When the robot smiles, its cheeks glow. The head's wall is painted and passes no light, so the right cheek needs a window that glows evenly and looks like part of the surface.

Datum: the cheek's centre on the head's outer surface; depths run inward along the normal there. The wall is 3 thick, doubly curved to the head's master surface, with a round hole of 50. The part is put in from inside the head and must not be pushed out of place from within or from without once it is fixed.

It also carries a flat round board, 43 across and 1.6 thick, with six red LEDs on a circle of 28. Single LEDs should not show. Up to 35 of depth is free. Indoors; fingers will touch it. Make five a year.

I print the lens in translucent resin: it spreads the light, and its outer face can follow the head's curve without a mould.

A plug 49.7 across fills the hole with 0.15 all round, its face flush with the head. Behind the wall a flange of 56 bears on the inside, so a finger can't push the lens out when it presses from within. A bond on the flange holds it against a push from outside.

The window is 2 mm thick. The board sits in a rebate of 43.4 × 1.6 at the back, 26 deep. That leaves about 22 between board and window. The LEDs stand 14 apart, so their light has room to overlap and single dots fade.

The tube between them has an inside of 41.6 and walls of 4. Its edge carries the board all round, and glue keeps it there, so the cheek goes in as one unit.

The part in CadQuery (millimetres):

```python
"""Right cheek lens, built as the left one and mirrored.

The origin is not the cheek's centre: it lies on the floor under the neck's axis, with x to the robot's left, -y ahead and z up.
The right cheek's centre is at x = -229, z = 909.
"""

import math
import cadquery as cq


def sin(degrees):
    return math.sin(math.radians(degrees))


def cos(degrees):
    return math.cos(math.radians(degrees))


BOND = 0.1
WALL = 3
NECK_Z = 782
NECK_R = 130
NECK_GAP = 2
HEAD_Z = NECK_Z + NECK_GAP
HEAD_TOP = 1050
HEAD_ROWS = [(HEAD_Z, NECK_R, 0, NECK_R, NECK_R, 2, 2), (796, 135, -1, 133, 133, 2, 2), (809, 148, -9, 137, 146, 2.1, 2), (823, 173, -26, 140, 178, 2.3, 2), (845, 207, -45, 142, 228, 2.6, 1.9),
             (874, 237, -58, 144, 270, 2.8, 1.8), (904, 251, -63, 146, 285, 2.9, 1.8), (932, 253, -64, 145, 275, 2.9, 1.8), (960, 244, -64, 139, 246, 2.9, 1.8), (986, 223, -63, 127, 206, 2.8, 1.9),
             (1010, 188, -61, 108, 162, 2.6, 2), (1028, 143, -58, 84, 118, 2.4, 2), (1043, 80, -55, 48, 64, 2.1, 2), (HEAD_TOP, 0, -54, 0, 0, 2, 2)]
EAR_Y, EAR_Z, EAR_RISE, EAR_LONG, EAR_HIGH = -15, 980, 33, 62, 40
VISOR_T = 2
CHEEK_X, CHEEK_Z, CHEEK_D, CHEEK_DEEP, CHEEK_FLANGE = 229, 909, 50, 26, 56  # a lens, as the painted wall passes no light
RING_BOARD_D = 43
BOARD_T = 1.6


def faired(rows, girth=1, last=()):
    """A smooth run through rows, as a function of the share of its length. last: the columns that are stationary at the far end."""
    steps = [math.hypot(b[0] - a[0], b[girth] - a[girth]) for a, b in zip(rows, rows[1:])]
    rates = [[(v - u) / h for u, v in zip(a, b)] for a, b, h in zip(rows, rows[1:], steps)]
    slopes = [list(rates[0]), *([(p * k + q * h) / (h + k) for p, q in zip(a, b)] for a, b, h, k in zip(rates, rates[1:], steps, steps[1:])), list(rates[-1])]
    for column in last:
        slopes[-1][column] = 0
    run = [0]
    for step in steps:
        run.append(run[-1] + step)

    def row(share):
        k = min(max(sum(r <= share * run[-1] for r in run) - 1, 0), len(steps) - 1)
        h = steps[k]
        t = (share * run[-1] - run[k]) / h
        return [(1 + 2 * t) * (1 - t) ** 2 * a + t * (1 - t) ** 2 * h * p + t * t * (3 - 2 * t) * b + t * t * (t - 1) * h * q for a, b, p, q in zip(rows[k], rows[k + 1], slopes[k], slopes[k + 1])]

    return row


head_row = faired(HEAD_ROWS, last=(0,))


def reaches(rising, value, low=0.0, high=1.0):
    """Where a rising function takes that value."""
    for _ in range(30):
        low, high = ((low + high) / 2, high) if rising((low + high) / 2) < value else (low, (low + high) / 2)
    return low


def normal(point, share, turn):
    return (point(share, turn + 0.5) - point(share, turn - 0.5)).cross(point(share + 0.001, turn) - point(share - 0.001, turn)).normalized()


def lofted(point, shares, inset, around):
    """A solid through closed sections of a surface, inset along its normal."""
    wires = []
    for share in shares:
        points = [point(share, 360 * k / around) - normal(point, share, 360 * k / around) * inset for k in range(around)]
        if share in (shares[0], shares[-1]):
            level = sum(p.z for p in points) / around
            points = [cq.Vector(p.x, p.y, level) for p in points]
        edge = cq.Edge.makeSpline(points, periodic=True, parameters=list(range(around + 1)))
        wires.append(cq.Wire.assembleEdges([edge]))
    return cq.Solid.makeLoft(wires)


def head_point(share, turn):
    z, half, y, ahead, behind, full_ahead, full_behind = head_row(share)
    full = (full_ahead + full_behind) / 2 - (full_ahead - full_behind) / 2 * cos(turn)
    r = (abs(cos(turn)) ** full + abs(sin(turn)) ** full) ** (-1 / full)
    u, v = -r * sin(turn), r * cos(turn)
    y += v * ((ahead + behind) / 2 + (behind - ahead) / 2 * math.tanh(2.5 * v) / math.tanh(2.5))
    ear = EAR_RISE * math.exp(-(((y - EAR_Y) / EAR_LONG) ** 2) - ((z - EAR_Z) / EAR_HIGH) ** 2) * min(half / NECK_R, 1)
    return cq.Vector(half * u + ear * u**3, y, z)


def on_head(z, turn):
    """A frame on the outside of the head, turn degrees from the nose toward its left."""
    share = reaches(lambda s: head_row(s)[0], z)
    return cq.Plane(head_point(share, 180 + turn), None, normal(head_point, share, 180 + turn))


def on_face(x, z):
    share = reaches(lambda s: head_row(s)[0], z)
    return on_head(z, reaches(lambda turn: head_point(share, 180 + turn).x, x, -90, 90))


def head_form(inset=0):
    return cq.Workplane(obj=lofted(head_point, [0.975 * k / 36 for k in range(37)], inset, 48))


CHEEK = on_face(CHEEK_X, CHEEK_Z)


def cheek_disc(d, bottom, height):
    """A cylinder square to the cheek, its bottom at that height over the skin."""
    return cq.Workplane(CHEEK).workplane(offset=bottom).circle(d / 2).extrude(height)


def make_left_cheek_lens():
    room = cheek_disc(RING_BOARD_D - 1.4, -CHEEK_DEEP, CHEEK_DEEP).intersect(head_form(VISOR_T))
    # it stops against the inside of the shell
    flange = cheek_disc(CHEEK_FLANGE, -4 * WALL, 4 * WALL).intersect(head_form(WALL + BOND))
    return (
        cheek_disc(CHEEK_D - 0.3, -CHEEK_DEEP, CHEEK_DEEP + 2)
        .intersect(head_form())
        .union(flange)
        .cut(room)
        .cut(cheek_disc(RING_BOARD_D + 0.4, -CHEEK_DEEP - 1, 1 + BOARD_T))
    )


piece = make_left_cheek_lens()

result = piece.mirror("YZ")
```
